A laser scanner of 1.2 kg must be held in a robot's corner and set level, by up to 3° in pitch and a little in roll. Separate set screws carry and adjust it; this piece only clamps it, one on each side. The scanner is 102 mm wide. Each side has two M5 threads, one on the pitch axis and one 17 mm below it. A flat upright plate lies 21.7 mm behind that axis, with M5 threads 68 mm to either side of the scanner's middle, 12 mm above and below the axis. Scanner widths vary by some tenths. A robot has two scanners, so 2,400 pieces are needed a year, and left and right should be the same. It runs indoors over sills.

Two faces at right angles call for an angle: 3 mm S235 sheet, laser-cut with one bend and powder-coated. It is 48 mm high.

The leg on the scanner has a 5.5 mm hole on the pitch axis, about which the scanner turns. The second screw goes through a slot 7.5 mm long, so it can move 1.25 mm either way. At 17 mm from the axis that is ±4.2°.

A second slot lies as far above the hole. It stays empty, but makes the cheek symmetrical: turned over, it fits the other side, and one piece serves all four places.

The other leg has 6.5 mm holes for its M5 screws. The cheek is screwed flat to the scanner first, and these holes then take up the scanner's width and its roll, so that tightening doesn't pull it out of level.

The part in CadQuery (millimetres):

```python
"""Scanner cheek. It is screwed flat to the scanner's side first; its wide holes then take up the scanner's width and its roll. Turned over, it serves the other side. The origin is in the scanner's middle, level with the pitch axis and 30 mm in front of it; +Y points to the scanner's front, +Z up."""

from math import sqrt
import cadquery as cq

MOUNT_X = 205
MOUNT_Y = 312
SKIRT_X = 280
SKIRT_Y = 435
SCANNER_INSET = 48
SCANNER_W = 102
CHEEK_Y = -30
CHEEK_H = 48
CHEEK_SLOT = 17
WING_X = 78
WING_SCREW_X = 68
WING_PITCH = 24
WING_HOLE = 6.5
PLATE = 3
THICK_PLATE = 4
TUBE = 25
TUBE_R = 3
POST_EDGE = (MOUNT_X + MOUNT_Y + TUBE - 2 * TUBE_R - SKIRT_X - SKIRT_Y + 2 * SCANNER_INSET) / sqrt(2) + TUBE_R  # y of the upright plate's back, which lies against a post of the frame
CLEAR = {3: 3.4, 4: 4.5, 5: 5.5, 6: 6.6, 8: 9}

BRACKET_FACE = POST_EDGE + THICK_PLATE

x = SCANNER_W / 2
cheek = (
    cq.Workplane("XY")
    .polyline([
        (x, CHEEK_Y + 10),
        (x, BRACKET_FACE),
        (WING_X, BRACKET_FACE),
        (WING_X, BRACKET_FACE + PLATE),
        (x + PLATE, BRACKET_FACE + PLATE),
        (x + PLATE, CHEEK_Y + 10),
    ])
    .close()
    .extrude(CHEEK_H / 2, both=True)
)

# bent at an inner radius of one thickness
cheek = cheek.edges(cq.selectors.NearestToPointSelector((x + PLATE, BRACKET_FACE + PLATE, 0))).fillet(PLATE)
cheek = cheek.edges("|Z and <X and <Y").fillet(2 * PLATE)

side_holes = (
    cq.Workplane("YZ", origin=(x, CHEEK_Y, 0))
    .circle(CLEAR[5] / 2)
    .extrude(PLATE)
)
side_slots = (
    cq.Workplane("YZ", origin=(x, CHEEK_Y, 0))
    .rarray(1, 2 * CHEEK_SLOT, 1, 2)
    .slot2D(CLEAR[5] + 2, CLEAR[5])
    .extrude(PLATE)
)
wing_holes = (
    cq.Workplane("XZ", origin=(WING_SCREW_X, 0, 0))
    .rarray(1, WING_PITCH, 1, 2)
    .circle(WING_HOLE / 2)
    .extrude(-BRACKET_FACE)
)

result = cheek.cut(side_holes).cut(side_slots).cut(wing_holes)
```
